An upward-looking camera reads printed codes through a 76 mm hole in the middle of a vehicle's turning deck. Something clear has to keep dust and drips off the lens. It fits against the deck's underside, where four M3 threads lie on a 92 mm circle about the hole's axis, and it turns with the deck.

Taking that mounting face as zero, a 60 mm ring light that doesn't turn begins 7.5 mm below. A gear ring with a 160 mm bore surrounds the space. Nobody stands on the window, and the rack above never touches it. It works indoors between 5 and 35 °C and should come off from below, once the deck is removed, for cleaning or replacement. We build 200 vehicles a year, with one window in each.

Clear cast acrylic passes the camera's light and can be laser-cut to its finished outline, so the window needs no tool. It carries no load, and 3 mm is stiff enough across a 76 mm hole. That thickness leaves 4.5 mm to the fixed ring light.

A 108 mm disc laps the hole by 16 mm all round. This closes the way for dust and puts the screws well outside the camera's view. It also leaves 6 mm of acrylic between each screw hole and the rim, because holes too near an edge start cracks.

The four holes are 3.8 mm for M3 screws. Acrylic grows with heat more than the aluminium or steel it is likely to sit on, and this play lets it move without pressing on the screws. The disc is flat and the same on both faces, so it can't be fitted the wrong way up.

The model, in CadQuery:

```python
"""Deck window. z = 0 is the face against the deck, and z points down, toward the ring light."""

import math
import cadquery as cq

CLEAR = {3: 3.4, 4: 4.5, 5: 5.5, 6: 6.6, 8: 9.0}


def ring(circle, count, start=0):
    """Points on a bolt circle."""
    return [(circle / 2 * math.cos(math.radians(start + 360 * k / count)), circle / 2 * math.sin(math.radians(start + 360 * k / count))) for k in range(count)]


WINDOW_D, WINDOW_T, WINDOW_SCREWS = 108, 3, ring(92, 4, 45)

# keeps dust and drips off the camera
window = (
    cq.Workplane("XY")
    .circle(WINDOW_D / 2)
    .pushPoints(WINDOW_SCREWS)
    .circle((CLEAR[3] + 0.4) / 2)
    .extrude(WINDOW_T)
)

result = window
```
